A pair of switch blades turns on this part and passes 630 A into it, with no flexible lead to help. It stands square on a terminal plate 4 mm thick. Measure from the plate's inner end, and forwards from its front face.

1. The hinge axis is 31 mm along and 40 mm forward, on an M6 bolt with a plain shank.
2. One blade lies on each side, with 4 mm between them. Spring washers 25 mm across press them on with about 730 N.
3. The blades swing 55 degrees, a few times a year, in grease.
4. The root carries at most 3.5 A/mm², and is staked and soldered into the plate.
5. Make 30,000 a year.

The joint is a flat copper disc squeezed between two blades, so what matters is flat, hard faces that reach past the washers' rims. A stamping in 4 mm hard ETP copper gives these directly.

Round the pivot, the nearest edge is about 16 mm away, while the washers press at a radius of 12.5 mm. The whole pressed ring therefore lies on copper. Towards the front the outline tapers to 23 mm, as no current flows beyond the pressed ring.

The pivot hole is 6.2 mm: 0.2 mm of play on the bolt's shank.

At the other end, a tenon 46 mm long goes through the plate. It has 184 mm², or 3.4 A/mm². Lugs from the plate dent the tongue on both faces at its root, and solder fills the joint. Tin then covers plate and tongue together.

CAD program (CadQuery, mm):

```python
"""Hinge tongue."""

import cadquery as cq

PLAY = 0.2  # pins and tenons in punched holes
PLATE_T = 4
TONGUE_T, TONGUE_FROM, TENON_FROM, TENON_TO = 4, 2.5, 9, 55
TENON_AT = (TENON_FROM + TENON_TO) / 2
STAKES = 3
STAKE_L = 10
STAKE_H = 0.8
STAKE_PITCH = 18
STAKE_BITE = 0.4  # how far the staked lugs sink into the tongue
HINGE_Y, HINGE_AT, HINGE_HOLE = -40, 31, 6 + PLAY
TENON = [(0, TONGUE_FROM, 0), (0, TENON_FROM, 0), (PLATE_T, TENON_FROM, 1), (PLATE_T, TENON_TO, 1)]
HINGE_TONGUE = TENON + [(-17, TENON_TO, 2), (-59, HINGE_AT + 11.5, 2), (-59, HINGE_AT - 11.5, 2), (-10, TONGUE_FROM, 2)]


def profile(corners, thickness):
    """A plate from (u, v, radius) corners."""
    plate = cq.Workplane("XY").polyline([(u, v) for u, v, _ in corners]).close().extrude(thickness)
    for u, v, radius in corners:
        if radius:
            plate = plate.edges(cq.selectors.NearestToPointSelector((u, v, thickness / 2))).fillet(radius)
    return plate


def stake_boxes(above, z):
    """A row of stake marks, centred on one face of the tongue."""
    return (
        cq.Workplane("XY", origin=(-above, TENON_AT, z))
        .rarray(1, STAKE_PITCH, 1, STAKES)
        .box(STAKE_H, STAKE_L, 2 * STAKE_BITE)
    )


def stake_tongue(blank):
    """The plate's lugs dent both faces of a tongue, and the metal piles up above them."""
    for z in (0, TONGUE_T):
        blank = blank.cut(stake_boxes(0.5 * STAKE_H, z))
        blank = blank.union(stake_boxes(1.5 * STAKE_H, z))
    return blank


staked = True

tongue = (
    profile(HINGE_TONGUE, TONGUE_T)
    .faces(">Z")
    .workplane(origin=(HINGE_Y, HINGE_AT, 0))
    .hole(HINGE_HOLE)
)

result = stake_tongue(tongue) if staked else tongue
```
